This is the foot of a shop-counter stand that shows a pair of motorcycle foot controls.

- Two round posts stand on it, 66 mm apart on the long centre line: the front one 15 mm across, the rear one 10 mm. Each has an M5 thread in its foot, 14 mm deep.
- The front post carries everything, up to 1.6 kg. Take the weight as acting 120 mm above the counter, up to 60 mm behind the front post and 10 mm to either side.
- It must not tip on a 10 degree slope in any direction.
- It sits flat on the counter, and nothing may scratch the surface.
- It is seen from above, indoors, next to polished metal.
- 600 a year.

Tipping sideways decides the width. I make the base an oval 195 mm long and 100 mm wide, centred between the posts. With the weight 10 mm off the centre line, at least 35 mm is left to the nearest edge. The felt underneath ends 2 mm further in and lifts everything by 1 mm, and 33 over 121 gives about 15 degrees. Lengthwise there is more room.

It is milled from 5 mm aluminium plate and polished to go with its neighbours. Four tangent arcs form the outline, with 29 mm radii at the ends, so one cutter path runs round it without a corner. The top edge gets a 0.8 mm chamfer; the underside stays flat.

The posts are held from below by M5 countersunk screws in 5.5 mm holes. The 11.2 mm countersinks bring the heads level with the underside, so the felt lies flat over them. An M5×16 then reaches 11 mm into the post, inside its 14 mm of thread.

Without a soft layer, bare aluminium and steel screw heads would lie straight on the counter and could scratch it. So I put a sheet of 1 mm self-adhesive felt under the base, cut 2 mm short of the edge all round and stuck on once the screws are in. It keeps the heads and the metal edge off the counter.

The part in OpenSCAD (millimetres):

```openscad
// Stand base. An oval of four arcs; 1 mm felt goes under it once the posts are screwed on.

$fn = 96;

EDGE = 0.8;    // chamfer round the top edge
SCREW = 5;
CLEAR = 5.5;   // clearance holes
SINK = 2.24;   // a countersunk head, in screw diameters
BASE_L = 195;
BASE_W = 100;
BASE_T = 5;
BASE_END_R = 29;
POST_PITCH = 66;
eps = 0.01;

end_x = BASE_L / 2 - BASE_END_R;
gap = BASE_W / 2 - BASE_END_R;
drop = (end_x^2 - gap^2) / (2 * gap);
side_r = drop + BASE_W / 2;
end_a = atan2(drop, end_x);  // half the sweep of an end arc

// $fn steps from angle a1 to a2, without the last point, which starts the next arc
function arc(c, r, a1, a2) = [
    for (i = [0 : $fn - 1])
        let (a = a1 + (a2 - a1) * i / $fn)
        c + r * [cos(a), sin(a)]
];

module oval(inset = 0) {
    end = BASE_END_R - inset;
    side = side_r - inset;
    polygon(concat(
        arc([end_x, 0], end, -end_a, end_a),
        arc([0, -drop], side, end_a, 180 - end_a),
        arc([-end_x, 0], end, 180 - end_a, 180 + end_a),
        arc([0, drop], side, 180 + end_a, 360 - end_a)
    ));
}

// 90 degree countersink, open at the underside
module csk_hole(d, head) {
    translate([0, 0, -eps]) {
        cylinder(d = d, h = BASE_T + 2 * eps);
        cylinder(r1 = head / 2 + eps, r2 = 0, h = head / 2 + eps);
    }
}

module base() {
    difference() {
        hull() {
            linear_extrude(BASE_T - EDGE) oval();
            linear_extrude(BASE_T) oval(EDGE);
        }
        for (x = [-POST_PITCH / 2, POST_PITCH / 2])
            translate([x, 0, 0]) csk_hole(CLEAR, SCREW * SINK);
    }
}

base();
```
